On a ball screw that turns at up to 3000 rpm, this piece passes the clamping force of an M8 x 1 locknut, 13 mm across flats and 4 mm thick, to the inner rings of a bearing pair 8 x 19 x 6 mm, and it also carries the screw's 540 N peak thrust. Measured from the bearing's face, the 8 mm journal has its thread from 10 to 17.5 mm and a coupling begins at 18 mm; a fixed retainer ring with a 16 mm bore surrounds the journal for the first 5 mm, and the inner ring's shoulder is 11.5 mm across. One goes into each machine, 60 a year, in a closed and lightly greased housing.

A nut set directly on the bearing would sit down inside the retainer, where no socket fits round it. A plain sleeve brings it out. I make it 12 mm long: the nut then lies from 12 to 16 mm, wholly on the thread and 2 mm short of the coupling, and the thread starts 2 mm inside the sleeve, so the nut can always pull tight.

The outside is 10.6 mm, less than the inner ring's shoulder, so the sleeve cannot touch the standing outer ring, and it clears the retainer by 2.7 mm all round. The bore is 8.1 mm, to slide over the journal. That leaves 36.7 mm² of section, and 540 N adds 15 MPa to the stress from the nut.

It is turned from stainless 303 bar, with both ends faced, because ends out of parallel would bend the screw when the nut is tightened.

CAD program (build123d, mm):

```python
"""X bearing spacer."""

import math
from types import SimpleNamespace as Sizes
from build123d import *

STAND_H = 500
POST = 60
LAND_H = 17
ROW_X = -POST / 2
EDGE = 0.5
AIR = 0.3
SPIGOT_L = 8
LIP_T = 3
END_T = 12
BUMPER_SEAT = 3
OVERTRAVEL = 2
COUPLING_L = 22
TABLE_H = 14
X = Sizes(name="X", stroke=300, length=572, width=65, height=66, skirt=15, corner=4, cap_corner=1.5, strip=32, slot=24, sole=LAND_H,
          housing=54, hood=114, hood_bottom=7, hood_top=78, hood_crown=3, cover_screw_z=30, cap_screw=(17, 29), clamp_screw=5.5,
          table=52, pad=52, pad_screw=5, pad_pitch=40,
          bed=60, bed_h=40, floor=24, rib=2.2, axis=35, screw=10, lead=10, ahead=38, behind=38, nose=33, bumper=13, bearing=(8, 19, 6), spacer=12, fine=1, tail=6,
          end_thread=4, end_screws=((25, 22.5), (25, 35.5)), end_dowel=(25, 29), end_grip=32, neck=21, neck_foot=57.5, neck_screws=(-5, 5),
          motor=40, motor_l=80, pilot=30, shaft=8, shaft_l=25, motor_screw=4, motor_pitch=46 / math.sqrt(2), motor_grip=5, gland=(13, 35), blind=1, hood_screw_z=50)
Y = Sizes(name="Y", stroke=250, length=498, width=58, height=62, skirt=0.5, corner=5, cap_corner=3, strip=25, slot=17, sole=0,
          housing=38, hood=174, hood_bottom=AIR, hood_top=63, hood_crown=0.5, gland=(0, 24), cover_screw_z=39, cap_screw=(14, 22), clamp_screw=4.5,
          table=42, pad=36, pad_screw=4, pad_pitch=24,
          bed=52, bed_h=34, floor=9.5, rib=3, axis=36, screw=8, lead=12, nut=18, ahead=62, behind=33, nose=22, bumper=10, bearing=(6, 15, 5), spacer=10, fine=0.75, tail=5,
          end_thread=3, end_screws=((21, 6), (22, 30.5)), end_dowel=(15, 4.5), end_grip=9, neck=15.5, neck_foot=53.5, neck_screws=(0,),
          motor=42, motor_l=80, pilot=22, shaft=5, shaft_l=24, motor_screw=3, motor_pitch=31, motor_grip=60, blind=-1, hood_screw_z=42)
for a in (X, Y):
    a.home = a.length - a.nose - (a.bumper - BUMPER_SEAT) - OVERTRAVEL - a.behind  # the table's middle
    a.stop = a.home - a.stroke - OVERTRAVEL - a.ahead - (a.bumper - BUMPER_SEAT)  # the face that holds the far bumper
    a.core, a.channel = a.width / 2 - a.rib, a.strip + 1
    a.pad_y, a.top = (a.table + a.channel) / 4, a.height + TABLE_H
    a.face = a.housing + SPIGOT_L  # the motor's seat; from here on, measured from the side covers' rear end
    a.coupling = a.face - a.shaft_l - 2
    a.locknut = a.coupling - COUPLING_L / 2 - 6
    a.seat = a.locknut - a.spacer - 2 * a.bearing[2]
X.bed_from, X.bed_to, X.floating = X.stop, X.length - X.nose, BUMPER_SEAT + 1  # floating: how deep the bearing lies in the end housing
Y.bed_from, Y.bed_to, Y.floating = END_T, Y.length, 1
X.bridge, X.roller_gap = ((22, 6), (36, 4.5), (46, 3)), 9.5
Y.bridge, Y.roller_gap = ((34, 4.5),), 9
X.neck_top, Y.neck_top = X.height + X.bridge[-1][1], Y.height - EDGE  # where the counterbores of the table's screws begin
X_BLOCK_TOP = X.sole + 33
X_START, Y_START = 19, -531  # where the side covers begin
XY_FACE = 32
XY_FOOT = 13
XY_MIDDLE = XY_FOOT + EDGE + Y.width / 2
SHEET_T = 2
MOTOR_CABLE = 10
BUS_CABLE = 5
Y_TRAY_DROP = 10
X.tray, X.tray_h, X.tray_at, X.tray_screws, X.tray_clips = 165, 85, 495, (15, 60, 105), ((150, SHEET_T, 59), (150, SHEET_T, 37))
Y.tray, Y.tray_h, Y.tray_at, Y.tray_screws, Y.tray_clips = 148, 50, -325, (15, 74, 133), ((40, 52, SHEET_T), (133, 52, SHEET_T))
X.chain = Sizes(w=36, h=23, r=75, links=15, pitch=30.5, lane=36, fixed=37, moving=148, cables=((MOTOR_CABLE, -4), (BUS_CABLE, 6)))
Y.chain = Sizes(w=16, h=15, r=38, links=13, pitch=20, lane=28, fixed=55, moving=185, cables=((BUS_CABLE, 0),))
X.place = Pos(ROW_X, X_START, STAND_H) * Rot(0, 0, 90)
XY_AT = Vector(ROW_X, X_START + X.home, STAND_H + X.top)
Y.place = Pos(Y_START, XY_AT.Y + XY_FACE, XY_AT.Z + XY_MIDDLE) * Rot(90, 0, 0)
X.tray_place = Pos(-POST, X.tray_at, STAND_H - X.tray_h) * Rot(0, 0, 90)
Y.tray_place = Pos(Y.tray_at, XY_AT.Y + XY_FACE, XY_AT.Z - Y_TRAY_DROP)
for a in (X, Y):
    a.fixed_end = a.tray_place * Pos(a.chain.fixed, a.chain.lane, SHEET_T)
    a.moving_end = a.tray_place * Pos(a.chain.moving, a.chain.lane, SHEET_T + 2 * a.chain.r)
Y.moving_end = Y.moving_end * Pos(0, 0, Y.chain.h) * Rot(180, 0, 0)  # it hangs under the cable arm


def mirrored(half):
    return half + [(-p[0], *p[1:]) for p in reversed(half)]


def rectangle(x0, x1, y0, y1, r=0):
    return [(x0, y0, r), (x1, y0, r), (x1, y1, r), (x0, y1, r)]


def outline(corners, plane=Plane.XY):
    """A sketch through corners (u, v) or (u, v, radius)."""
    with BuildSketch(plane) as sketch:
        with BuildLine():
            Polyline(*[c[:2] for c in corners], close=True)
        make_face()
        for u, v, *radius in corners:
            if any(radius):
                fillet(sketch.vertices().sort_by_distance((u, v, 0))[0], radius[0])
    return sketch.sketch


def turned(profile, mode=Mode.ADD):
    """Revolves corners (diameter, z) about z."""
    revolve(outline([(d / 2, z) for d, z in profile], Plane.XZ), Axis.Z, mode=mode)


def cover_block_section(a):
    """What carries the front cap and the front ends of the side covers."""
    return mirrored([(a.bed / 2 - EDGE, a.sole or AIR, 1), (a.core, a.cover_screw_z - 6, 10), (a.core, a.height - 9, 2), (a.strip / 2, a.height - LIP_T - 1, 2)])


X.end_section, Y.end_section = rectangle(-X.bed / 2, X.bed / 2, X.sole + AIR, X_BLOCK_TOP, 1), cover_block_section(Y)


def ring(bore, outside, length):
    with BuildPart() as sleeve:
        turned([(bore, 0), (outside, 0), (outside, length), (bore, length)])
    return sleeve.part


def spacer_sizes(a):
    return a.bearing[0] + 0.1, a.bearing[0] + 2.6, a.spacer


result = ring(*spacer_sizes(X))
```
